This tank collects a floor robot's dirty water, under a suction of 4 kPa, or up to 8 when its hose is blocked. It rests on a tray with two 51 mm holes, 127 mm apart fore and aft; the rear hole's centre on the tray's top is the datum, and a battery lies 9 mm below it, with a strap over it, 24 to 64 mm ahead and 5 below. The tank is lifted in through its half of an opening, from 106 mm behind to 284 ahead, and 99 mm to the right to 101 to the left. Its mouth, 289 × 120 mm with 28 mm corners, is centred sideways, starts 76 mm behind and seals 306 mm up. Pipes enter through the floor (ahead, left): 25 mm at (−56, 6), (−62, −52) and (−62, 51); 32 mm at (186, 4). A sensor 18 mm wide reads through the right wall, 107 mm ahead and 234 up; it marks the tank full, and a ball float shuts off the suction 6 mm higher. It must hold 15 litres. A clean-water tank with the same holes and mouth, but other pipes and a bottle holder 241.5 mm ahead, is wanted too; 1,500 of each a year.

Suction is the hard part. A flat 4 mm wall of this size, held at its edges, would bow in by roughly 10 mm at 4 kPa. So each side has three upright beads, 35 mm wide, 230 long and 14 deep. At 82 mm pitch they leave a flat strip just where the sensor reads. Each bead makes its 82 mm of wall some 30 times as stiff, but stops 32 mm short of top and bottom, where the wall still bends. A blocked hose doubles the load, so a first body must be tried at 8 kPa before the rest are made.

Rotation moulding in HDPE suits 3,000 bodies a year: the mould is simple, and the plastic bears dirty water and can be welded to pipes. It wants an even wall and round corners, here 32 and 25 mm.

The body is 345 × 194 × 294 mm and holds 17 litres to the neck. It is symmetrical about its middle, so both tanks come from one mould. Only the floor holes differ, four here; they are milled, like the mouth.

Up to a sensor at 234 mm, though, the dirty-water tank would hold only 13.3 litres beside its pipes, 1.7 short of the 15 it must hold. The sensor's designer is therefore asked to raise it by 35 mm, to 269, as high as the wall is flat, and to have the two leads that cross its new place run 30 mm lower. Up to there the tank holds 15.4 litres, or 15.1 if it is moulded 1% small, and the water stays 14 mm below the pipes' ends.

The float's hollow ball would shut 29 mm too soon for that. Its designer is asked for a solid one of polypropylene in the same cage, again 36 mm across, but 22 g instead of 4. It floats so low that the water alone shuts it only at 282 mm. The air draws it up sooner; a trial with the fan running and the robot driving must show that this happens at about 275, and never below 269.

Two conical feet reach 5 mm into the tray's holes and keep the tank in place, 4 mm clear of the battery. The clean-water tank's front would stand only 0.5 mm from a bottle holder 241.5 mm ahead, and such mouldings scatter by 1% or so, here nearly 2 mm. The holder's designer is therefore asked to make it 4 mm shallower, to stand 245.5 mm ahead; the bottle has room to move ahead with it. That leaves 4.5 mm, or 2.5 after the scatter. The neck rises 12 mm above the shoulders and gives the cover's seal a land.

The part in build123d (millimetres):

```python
"""Recovery tank. x points ahead, y left and z up; the rear hole's centre on the tray's top lies at (-122, 0, 316).

The pipes' places are measured from the robot's middle, TANK_Y to the left of this tank's.
"""

import math
from build123d import *

FAR = 900
DRAFT = math.tan(math.radians(0.6))
TRAY_TOP = 316
TANK_X, TANK_W, TANK_Y, TANK_TOP, TANK_WALL, TANK_R = (-226, 119), 194, 101, 610, 4, (32, 25)  # 17 L to the neck
TANK_RIBS, TANK_RIB_PITCH, TANK_RIB = 3, 82, (35, 230, 14)  # beads that stiffen each side against the vacuum
TANK_NECK, TANK_MOUTH, MOUTH_R, TANK_FEET = 622, ((-198, 91), 120), 28, (-122, 5)  # the feet stand clear of the battery strap
PIPE_D = 25
FAN_PIPE_D = 32
SUCTION_AT, FAN_AT, OUTLET_AT, VALVE_AT, DRAIN_AT = (-178, -95), (64, -97), (64, 100), (-184, 153), (-184, -50)
UP = (0, 0, 1)
DOWN = (0, 0, -1)
LEFT = (0, 1, 0)
SIDES = (1, -1)


def facing(point, way):
    """A place whose z axis points the given way; its x axis is level, and forward if that way is vertical or straight to a side."""
    way = Vector(way).normalized()
    across = Vector(1, 0, 0) if abs(way.Z) > 0.999 or abs(way.Y) > 0.9999 else Vector(0, 0, 1).cross(way)
    return Plane(point, across, way).location


def drill(places, d, depth, back=0):
    """Holes that go from each place against its z axis."""
    add([Solid.make_cylinder(d / 2, depth + back, Plane(at).offset(-depth)) for at in places], mode=Mode.SUBTRACT)


def ruled(*faces):
    return Solid.make_loft([face.outer_wire() for face in faces], ruled=True)


def rounded(x, y, z, r):
    """A level rectangle with round corners, as a face."""
    with BuildSketch(Plane.XY.offset(z)) as face:
        with Locations((sum(x) / 2, sum(y) / 2)):
            RectangleRounded(abs(x[1] - x[0]), abs(y[1] - y[0]), r)
    return face.sketch.face()


def tapered(x, y, z, r, inset=0, slope=DRAFT):
    """A round-cornered box that narrows from z[0] toward z[1], drawn in by inset."""
    level = lambda h, d: rounded((x[0] + d, x[1] - d), (y[0] + d, y[1] - d), h, max(r - d, 0.5))
    return ruled(level(z[0], inset), level(z[1], inset + abs(z[1] - z[0]) * slope))


def about(middle, size):
    return middle - size / 2, middle + size / 2


def laid(axis, u, v, w):
    """The point (u, v) of a drawing seen along an axis, at w on that axis."""
    return Vector({"x": (w, u, v), "y": (u, w, v), "z": (u, v, w)}[axis])


def prism(axis, corners, span, r=0):
    """A polygon drawn out along an axis; a corner is (u, v) or (u, v, radius)."""
    points, runs = [laid(axis, *corner[:2], min(span)) for corner in corners], []
    for k, (corner, here) in enumerate(zip(corners, points)):
        a, b, radius = (points[k - 1] - here).normalized(), (points[(k + 1) % len(points)] - here).normalized(), (*corner, r)[2]
        half = math.radians(a.get_angle(b)) / 2
        cut = radius / math.tan(half)
        runs.append([here + a * cut, here + (a + b).normalized() * (radius / math.sin(half) - radius), here + b * cut] if cut > 1e-3 else [here])
    edges = []
    for run, after in zip(runs, runs[1:] + runs[:1]):
        edges += [Edge.make_three_point_arc(*run)] if len(run) > 1 else []
        edges += [Edge.make_line(run[-1], after[0])] if (run[-1] - after[0]).length > 1e-4 else []
    return Solid.extrude(Face(Wire(edges)), laid(axis, 0, 0, max(span) - min(span)))


def window(axis, u, v, span, r):
    return prism(axis, [(u[0], v[0]), (u[1], v[0]), (u[1], v[1]), (u[0], v[1])], span, r)


TANK_BEADS = [facing((sum(TANK_X) / 2 + (k - (TANK_RIBS - 1) / 2) * TANK_RIB_PITCH, side * TANK_W / 2, (TRAY_TOP + TANK_TOP) / 2), (0, side, 0)) for side in SIDES for k in range(TANK_RIBS)]


def tank_bead(grow, lean=25):
    """The hollow of one bead, below z = 0."""
    (wide, long, deep), more = TANK_RIB, 2 * grow / math.cos(math.radians(lean))
    with BuildPart() as bead:
        with BuildSketch():
            SlotOverall(long + more, wide + more, rotation=90)
        extrude(amount=deep + grow, dir=DOWN, taper=lean)
        fillet(bead.edges().group_by(Axis.Z)[0], 4 + grow)
    return bead.part


def tank_body(inset):
    """Both tanks come from one mould; its middle lies on y = 0."""
    (x0, x1), (mouth, wide) = TANK_X, TANK_MOUTH
    with BuildPart() as tank:
        add(window("z", (x0 + inset, x1 - inset), about(0, TANK_W - 2 * inset), (TRAY_TOP + inset, TANK_TOP - inset), TANK_R[0] - inset))
        fillet(tank.edges().filter_by(Plane.XY), TANK_R[1] - inset)
        add(tapered((mouth[0] - 12, mouth[1] + 12), about(0, wide + 26), (TANK_TOP - 14, TANK_NECK - inset), 40, inset, 0.05))
        fillet(tank.edges().group_by(Axis.Z)[-1], 6.5 - inset)
        for x in TANK_FEET:  # nest in the tray
            add(Solid.make_cone(21.5 - 0.5 * inset, 28.5 - 0.5 * inset, 10, Plane((x, 0, TRAY_TOP - 5 + inset), LEFT, UP)))
        if inset:  # the wall lies evenly round the roots of feet and neck
            fillet(tank.edges().filter_by(lambda e: e.is_closed and abs(e.arc_center.Z - TRAY_TOP - inset) < 0.01), inset)
            fillet(tank.edges().filter_by(lambda e: TANK_TOP - 14 < e.center().Z < TANK_TOP and e.is_interior), inset)
        with Locations(TANK_BEADS):
            add(tank_bead(inset), mode=Mode.SUBTRACT)
        fillet([edge for face in tank.faces().filter_by(Plane.XZ) for wire in face.inner_wires() for edge in wire.edges()], 7 - inset)
    return tank.part


def tank_mouth(z, grow=0):
    (x0, x1), wide = TANK_MOUTH
    return window("z", (x0 - grow, x1 + grow), about(0, wide + 2 * grow), z, MOUTH_R + grow)


TANK_PORTS = {1: [(*OUTLET_AT, PIPE_D), (*VALVE_AT, PIPE_D)], -1: [(*SUCTION_AT, PIPE_D), (*FAN_AT, FAN_PIPE_D), (VALVE_AT[0], -VALVE_AT[1], PIPE_D), (*DRAIN_AT, PIPE_D)]}
side = -1

with BuildPart() as part:
    add(tank_body(0))
    add([tank_body(TANK_WALL), tank_mouth((TANK_TOP - 10, FAR))], mode=Mode.SUBTRACT)
    for x, y, d in TANK_PORTS[side]:
        drill([Pos(x, y - side * TANK_Y, TRAY_TOP + TANK_WALL + 2)], d, TANK_WALL + 3)

result = part.part
```
